The fenders of a patrol robot are strips of 2 mm aluminium, rolled to an inner radius of 180 about the axle. They have no edge by which to be screwed to the body's flat flank. Design the piece that gives them one. We need 400 a year, for left and right hands.

From the axle's centre, with angles from the fender's low end:
- The fender spans 140 degrees; its inner edge meets the flank.
- M5 threads in the body: radius 172, at 8, 70, 90 and 110 degrees. Screw heads are 9.5 across.
- The flank ends above the thread at 8 degrees. That thread is in a wall 8 behind the flank's face (5 to 11, as the body varies); a nylon spacer, 12 across with a 5.3 bore, is chosen to fill the gap.
- Tyre: radius 165; its side is 20 from the flank.

The body's position varies, so the fender must be movable by 1 mm in any direction before tightening. It weighs 0.24 kg; jolts reach 3 g. It is painted after this piece is on, and gets road spray.

The load is small, about 7 N in a jolt, so a flat arc is enough. It is laser-cut from 2 mm 5052, the fender's own thickness and a metal that welds to it. Both are then coated together.

The outer edge follows the fender's inner radius of 180, so the arc lies inside the curve and sets its shape while it is welded. The inner edge is at 160. That leaves 12 mm from the screws' centres, more than the heads need. It reaches 5 mm inside the tyre's radius, but the sheet lies against the flank, and below it in the same plane, and stays 18 mm from the tyre's side.

The arc runs from the low end to 122 degrees, 12 past the last screw. Its four holes are 7 mm for M5, which gives 1 mm of setting all round. At the lowest hole the arc rests on the spacer; without it, the screw would bend the arc inward. The spacer must stay loose on the arc until the screw is tight, because its bore leaves the screw only 0.15 mm of play.

It has no folds and no countersinks. Turned over, the same blank fits the other hand.

The part in build123d (millimetres):

```python
"""Fender lip. Welded under the fender from its low end up, against the flank; turned over for the other hand"""

from build123d import *

SKIN = 2
FENDER_R = 180
FENDER_SCREW_R = 172
FENDER_SCREWS = (8, 70, 90, 110)
FENDER_LIP = (160, 122)
MAX = (Align.CENTER, Align.CENTER, Align.MAX)
SETTING = {5: 7}  # holes with room to set a piece


def drill(d, places, depth=4, above=4):
    """Holes from above each place to a depth under it."""
    with Locations(*[p * Pos(0, 0, above) for p in places]):
        Cylinder(d / 2, depth + above, align=MAX, mode=Mode.SUBTRACT)


inner, span = FENDER_LIP
with BuildPart() as part:
    with BuildSketch(Plane.XZ):
        Polygon((inner, 0), (FENDER_R, 0), (FENDER_R, SKIN), (inner, SKIN), align=None)
    revolve(axis=Axis.Z, revolution_arc=span)
    drill(SETTING[5], [Rot(0, 0, a) * Pos(FENDER_SCREW_R, 0) for a in FENDER_SCREWS])

result = part.part
```
